A mobile robot of 770 kg laden rests at the rear on two rocking arms. Each arm turns on a pin that is held at both ends; this part holds one end.

Datum: the pin's axis; x forward, z up.
- Pin 20 mm, slid in from the side. The two supports of one pin have their inner faces 68 mm and their outer faces 88 mm apart.
- Steel base plate, 8 mm thick, top at z −26, with a slot 40.25 × 10.25 mm centred at x 20.
- Upright steel cross rib, its face at x −30, at least 28 mm high.
- A plate that keeps the pin in is held by an M6 screw at x 28, z 0.
- A 200 mm tyre turns in the same plane: axle at x 170, z 42, dropping up to 9 mm.
- Load: up to 2.6 kN vertical, on the inner support of a pin, and 0.54 kN fore and aft, on the outer one.
- 1,200 a year.

The faces at 68 and 88 mm leave 10 mm for each support, so I cut it by laser from 10 mm S355 and weld it to plate and rib. A tab 5 mm deep drops into the slot and places it for welding.

The pin presses with at most 2,600 / (20 × 10) = 13 MPa, which is light. The top edge lies 18 mm above the axis and leaves 8 mm of steel over the hole.

The heel stands 28 mm high against the rib. The foot runs 70 mm forward of the axis for a long weld on the plate, but its toe is only 14 mm high, so the tyre at its lowest still passes more than 9 mm clear.

Welding pulls the supports out of line. The laser therefore cuts the hole at 19 mm, not at the finished 20 mm that the program draws, and after welding it is bored in line to 19.7 mm through both of a pair, which trues it up, and then reamed to 20 mm. Every lug gets the M6 hole, so one piece serves at all four places.

CAD program (build123d, mm):

```python
"""Pivot lug. Runs forward from the rear rib. Each pair is reamed in line after welding.

X counts forward from the drive axle and Y up from the floor, so the pin's axis lies at (-170, 58).
"""

from build123d import *

BASE_Z = 24
BASE_T = 8
DECK = BASE_Z + BASE_T
RIB_T = 10
RIB_H = 28
RIB_X = 205
TAB_L = 40
TAB_H = 5
REAR_X = -340
PIVOT_X = REAR_X / 2
PIVOT_Z = 58
PIN_D = 20
LUG_R = 18
LUG_TAB_X = -150
LUG_TOE = -100
KEEPER_SCREWS = [(0, 0), (28, 0)]

heel, top = RIB_T / 2 - RIB_X, PIVOT_Z + LUG_R
with BuildPart() as lug:
    with BuildSketch():
        Polygon((heel, DECK), (LUG_TOE, DECK), (LUG_TOE, DECK + RIB_H / 2), (PIVOT_X + 2 * LUG_R, top), (PIVOT_X - LUG_R, top), (heel, DECK + RIB_H), align=None)
        with Locations((LUG_TAB_X, DECK - TAB_H / 2)):
            Rectangle(TAB_L, TAB_H)
    extrude(amount=RIB_T / 2, both=True)
    with Locations((PIVOT_X, PIVOT_Z)):
        Hole(PIN_D / 2)
        with Locations(KEEPER_SCREWS[1]):
            Hole(3)

result = lug.part
```
